Inside a buoy's sealed tube this shelf carries 0.5 kg of electronics between two bulkheads 250 mm apart, each 3 mm thick with two slots of 14.4 x 3.4 mm, 22 mm either side of the centre line; the tube leaves 98 mm of width there. Measured from the front bulkhead's inner face, M2.5 standoffs are at 23.1 and 81.1 mm (24.5 mm either side) for the computer, and at 130.6, 173.6, 193.6 and 236.6 mm (34.5 mm either side) for two boards; below, battery holders take M3 screws at 39.6 and 158.6 mm (38.5 mm either side), and a fan's post takes two at 13.1 and 23.1 mm, 34 mm to the right. The battery's lead must come up between the two boards; 20 a year.

All the neighbours join it in one plane, so a flat sheet will do. I laser-cut it from 3 mm ABS, which insulates the boards; white takes up little of the sun that comes through a clear tube.

It is 90 mm wide, which leaves 4.8 mm outside the battery holders' holes and stays clear of the tube. The body is 249.6 mm long. Two tongues at each end, 14 mm wide, enter the bulkheads by 2.8 mm, so they never stand proud of the far face and the tray needs no screws of its own.

Holes are 2.7 mm for the standoffs and 3.4 mm for the M3 screws. A slot of 20 x 9 mm, 183.6 mm from the front, brings the battery's lead up between the boards.

Carrying 5 N alone, the sheet sags 5 x 5 x 250³/(384 x 2300 x 202) = 2.2 mm. That harms nothing here, and the battery held beneath should stiffen it.

CAD program (CadQuery, mm):

```python
"""Tray. y runs rearward from the middle of the tube, which lies 122.1 mm behind the front bulkhead's inner face."""

import cadquery as cq

M3_HOLE = 3.4
M25_HOLE = 2.7
TUBE_L = 300
PISTON_L = 19.1
SHEET_T = 3
ROD_L = 250
TRAY_W = 90
TRAY_PLAY = 0.2
TONGUE_X, TONGUE_W = 22, 14
WIRE_SLOT_Y, WIRE_SLOT_W, WIRE_SLOT_L = 61.5, 20, 9
PI_Y = -60
PI_HOLES = [(x, y) for x in (-24.5, 24.5) for y in (-39, 19)]
FAN_POST = (34, -104)
FAN_POST_PITCH = 10
INTERFACE_Y = 30
POWER_Y = 93
BOARD_HOLES = [(x, y) for x in (-34.5, 34.5) for y in (-21.5, 21.5)]
PACK_L = 134
PACK_Y = -23
CUP_WALL = 2
CUP_L = 20
CUP_PLAY = 0.5
CUP_SCREW_X = 38.5
REAR_BULKHEAD_Y = TUBE_L / 2 - PISTON_L  # the rear face of each bulkhead
FRONT_BULKHEAD_Y = REAR_BULKHEAD_Y - SHEET_T - ROD_L
TRAY_Y = FRONT_BULKHEAD_Y + ROD_L / 2
CUP_Y = PACK_L / 2 + CUP_PLAY + CUP_WALL  # the outside of each cup, from the pack's middle
STANDOFFS = [(x, PI_Y + y) for x, y in PI_HOLES] + [(x, middle + y) for middle in (INTERFACE_Y, POWER_Y) for x, y in BOARD_HOLES]
CUP_SCREWS = [(x, PACK_Y + side * (CUP_Y - CUP_L / 2)) for x in (-CUP_SCREW_X, CUP_SCREW_X) for side in (-1, 1)]
FAN_POST_SCREWS = [(FAN_POST[0], FAN_POST[1] + side * FAN_POST_PITCH / 2) for side in (-1, 1)]


def rounded_plate(width, length, radius):
    return (
        cq.Workplane("XY", origin=(0, TRAY_Y, 0))
        .box(width, length, SHEET_T, centered=(True, True, False))
        .edges("|Z")
        .fillet(radius)
    )


tongue = rounded_plate(TONGUE_W, ROD_L + 2 * (SHEET_T - TRAY_PLAY), 1)

tray = (
    rounded_plate(TRAY_W, ROD_L - 2 * TRAY_PLAY, 2)
    .union(tongue.translate((-TONGUE_X, 0, 0)))
    .union(tongue.translate((TONGUE_X, 0, 0)))
    .faces(">Z")
    .workplane(origin=(0, 0, SHEET_T))
    .pushPoints(STANDOFFS)
    .hole(M25_HOLE)
    .pushPoints(CUP_SCREWS + FAN_POST_SCREWS)
    .hole(M3_HOLE)
    .pushPoints([(0, WIRE_SLOT_Y)])
    .slot2D(WIRE_SLOT_W, WIRE_SLOT_L)
    .cutThruAll()
)

result = tray
```
